Design the arm that carries one motor of a drone and takes the landing leg under it. All positions are radii from the hub's centre, in mm.

Clamps with a 30.25 ± 0.03 bore hold it at 110 and 180 (8 wide), and at 632 and 672 (6 wide) for the motor mount. An M4 locating screw enters from above at 110, and an M3 one from below at 672. The leg's bracket sits underneath with M4 screws at 276.5 and 365.5, into a nut bar inside that has its own M3 screw at 321. The motor's leads run inside, and their 19 by 8 plug, its corners rounded to 1 mm, must pass through end plugs bored 20.5.

The motor pushes up with 114 N at 700; a hard landing pushes up with 590 N at 328. The arm must slide out through the clamps for repair. We can't make carbon laminate. 100 a year.

A closed round tube suits the clamps, the bending and the leads inside. Without carbon, the choice is drawn 7075-T6 tube, 30 mm outside with a 1 mm wall. It is sawn to 580 mm, from radius 100 to 680, so that it runs past the clamps at both ends.

Bending peaks at the outer root clamp's face, radius 184. Landing gives 590 N × 144 mm / 639 mm³ = 133 MPa, and thrust 114 × 516 / 639 = 92 MPa, against a yield of about 500. The 28 mm bore leaves a wall for the end plugs round their 20.5 mm opening.

The tube is bought to 30 ± 0.15 mm on any diameter, so even an oval one slides through the clamps. The locating holes are close, 4.1 and 3.1 mm, because they set the arm's angle. The leg's holes are looser, 4.5 and 3.4 mm, and go through the lower wall only.

CAD program (build123d, mm):

```python
"""Side arm."""

import math
from build123d import *

ARM_ANGLES = range(0, 360, 60)  # from +x
CLEAR = {3: 3.4, 4: 4.5}  # clearance holes for M3 and M4
ARM_D, ARM_WALL, ARM_FROM, ARM_TO = 30, 1, 100, 680
PILOT_PLAY = 0.1
ROOT_CLAMP = (8, 49, 39, 4, 1)
TIP_CLAMP = (6, 44, 36, 3, 2)
ROOT_CLAMP_R, TIP_CLAMP_R = (110, 180), (632, 672)
BRACKET_R = 321
WING_SCREW = 44.5
UP = (Align.CENTER, Align.CENTER, Align.MIN)
DOWN = (Align.CENTER, Align.CENTER, Align.MAX)


def turned(angle, x, y=0):
    c, s = math.cos(math.radians(angle)), math.sin(math.radians(angle))
    return (x * c - y * s, x * s + y * c)


ROOT_LOCATORS = [turned(a, ROOT_CLAMP_R[0]) for a in ARM_ANGLES]
TIP_LOCATOR = (TIP_CLAMP_R[1], 0)
BAR_SCREWS = [(-WING_SCREW, 4), (0, 3), (WING_SCREW, 4)]  # place and thread: the keeper lies between the bracket's two


def tube(d, wall, start, end, plane=Plane.YZ):
    with BuildPart() as length:
        with BuildSketch(plane.offset(start)):
            Circle(d / 2)
            Circle(d / 2 - wall, mode=Mode.SUBTRACT)
        extrude(amount=end - start)
    return length.part


roll = 0

with BuildPart() as arm:
    add(tube(ARM_D, ARM_WALL, ARM_FROM, ARM_TO))
    for at, sizes, side in ((ROOT_LOCATORS[0], ROOT_CLAMP, UP), (TIP_LOCATOR, TIP_CLAMP, DOWN)):
        with Locations(at):
            Cylinder((sizes[3] + PILOT_PLAY) / 2, ARM_D, align=side, mode=Mode.SUBTRACT)
    for x, thread in BAR_SCREWS:
        with Locations(Location((BRACKET_R + x, 0, 0), (roll, 0, 0))):
            Cylinder(CLEAR[thread] / 2, ARM_D, align=DOWN, mode=Mode.SUBTRACT)

result = arm.part
```
